This gear passes 52 N m from an idler to a hollow press shaft at up to 843 rpm. It must let the shaft move slightly along its axis without pushing on it. Positions run along the shaft from the case joint, z = 0.

- Idler: 17 teeth, module 2, 20° pressure angle, 46 mm away, face from 1.6 to 22.8. Tooth force 1.8 kN.
- Shaft: external involute spline, module 0.7, 52 teeth, 20° pressure angle, 37.8 mm outside, from −1 to 29.
- Two bearings, 50 x 65 x 7, at −7 to 0 and 24.5 to 31.5. Spring washers press on their outer rings.
- Between the bearings the housing is 70 mm in diameter.

It runs in grease for life. We need 400 a year.

A centre distance of 46 with a 17-tooth mate fixes 29 teeth: (17 + 29) × 2 / 2 = 46. The tips reach 62 mm, inside the 70 mm room. The face is 20 wide, from z = 2 to 22, so the idler overlaps it at both ends.

Hobbing suits 400 gears without special tooling. 16MnCr5 gives hard flanks over a tough core, and the bearing seats are ground to 50.02 for a press fit. Shoulders of 52.5 mm, 2 and 2.5 long, space the inner rings from the teeth.

The internal spline is broached through all 38.5 mm, so the shaft's whole 30 mm engages and can slide. Flank pressure is low: 52 N m at 18.2 mm is 2.9 kN, spread over 52 teeth, about 1.4 MPa. Some 7 mm of steel remains between spline and tooth roots.

The part in CadQuery (millimetres):

```python
"""Output gear. Here z = 0 is its end face, which lies at -7 from the case joint; z runs the same way."""

import math
import cadquery as cq

LEAD_IN = 0.5
PRESS = 0.02  # interference of the bearing seats, m5
GEAR_MODULE = 2
OUTPUT_TEETH = 29
GEAR_FACE, GEAR_AT, GEAR_BACKLASH = 20, 2, 0.12
SPLINE_MODULE, SPLINE_TEETH, SPLINE_PLAY = 0.7, 52, 0.08  # involute spline
OUTPUT_GEAR_AT = -7
OUTPUT_GEAR_OUTSIDE = [(50 + PRESS, 7), (52.5, 2, 0.3), (GEAR_MODULE * (OUTPUT_TEETH + 2), GEAR_FACE), (52.5, 2.5, 0.3), (50 + PRESS, 7)]
OUTPUT_GEAR_INSIDE = [(35.2, 38.5)]


def length_of(steps):
    return sum(step[1] for step in steps)


def contour(steps, inside=False, start=0):
    """The corners (diameter, z) of a stepped shaft or bore, with a lead-in on each edge that stands out."""
    points, z, way = [], start, -1 if inside else 1
    for k, (d, length, *edge) in enumerate(steps):
        lead = edge[0] if edge else LEAD_IN
        before, after = (lead if not 0 <= n < len(steps) or way * (d - steps[n][0]) > 2 * lead else 0 for n in (k - 1, k + 1))
        points += [(d - 2 * way * before, z), (d, z + before)] if before else [(d, z)]
        z += length
        points += [(d, z - after), (d - 2 * way * after, z)] if after else [(d, z)]
    return points


def turned(outside, inside):
    points = contour(outside) + contour(inside, True)[::-1]
    return cq.Workplane("XZ").polyline([(d / 2, z) for d, z in points]).close().revolve(360, (0, 0, 0), (0, 1, 0))


def polar(radius, angle):
    return radius * math.cos(math.radians(angle)), radius * math.sin(math.radians(angle))


def tooth_flank(module, teeth, backlash, root, tip):
    """(radius, degrees from the tooth's middle) from root to tip; involute, 20 degrees."""
    pressure = math.radians(20)
    base = module * teeth / 2 * math.cos(pressure)
    involute = lambda a: math.tan(a) - a
    half = (math.pi / 2 - backlash / module) / teeth + involute(pressure)
    first, last = (math.sqrt((r / base) ** 2 - 1) for r in (max(root, base), tip))
    radii = [base * math.hypot(1, first + (last - first) * k / 4) for k in range(5)]
    return [(root, math.degrees(half))] * (root < base) + [(r, math.degrees(half - involute(math.acos(min(base / r, 1))))) for r in radii]


def toothed(workplane, module, teeth, backlash, internal=False):
    """Draws a gear's outline with a tooth on +x; for an internal gear, the room inside it."""
    below, above = (0.95, 1.25) if internal else (1.25, 1)
    root, tip = module * (teeth / 2 - below), module * (teeth / 2 + above)
    flank, step = tooth_flank(module, teeth, -backlash if internal else backlash, root, tip), 360 / teeth
    outline = workplane.moveTo(*polar(root, -flank[0][1]))
    for k in range(teeth):
        rise = [polar(r, k * step - angle) for r, angle in flank]
        fall = [polar(r, k * step + angle) for r, angle in reversed(flank)]
        if len(flank) > 5:
            outline = outline.lineTo(*rise[1])
        outline = (
            outline.spline(rise[-4:], includeCurrent=True)
            .threePointArc(polar(tip, k * step), fall[0])
            .spline(fall[1:5], includeCurrent=True)
        )
        if len(flank) > 5:
            outline = outline.lineTo(*fall[5])
        outline = outline.threePointArc(polar(root, (k + 0.5) * step), polar(root, (k + 1) * step - flank[0][1]))
    return outline.close()


def tooth_gaps(module, teeth, backlash, z=0):
    """What the hob takes out of a blank."""
    return toothed(cq.Workplane("XY").workplane(offset=z).circle(module * (teeth / 2 + 2)), module, teeth, backlash)


gear = turned(OUTPUT_GEAR_OUTSIDE, OUTPUT_GEAR_INSIDE)
gear = gear.cut(tooth_gaps(GEAR_MODULE, OUTPUT_TEETH, GEAR_BACKLASH, GEAR_AT - OUTPUT_GEAR_AT).extrude(GEAR_FACE))
gear = gear.cut(
    toothed(cq.Workplane("XY"), SPLINE_MODULE, SPLINE_TEETH, SPLINE_PLAY, internal=True).extrude(length_of(OUTPUT_GEAR_OUTSIDE))
)

result = gear
```
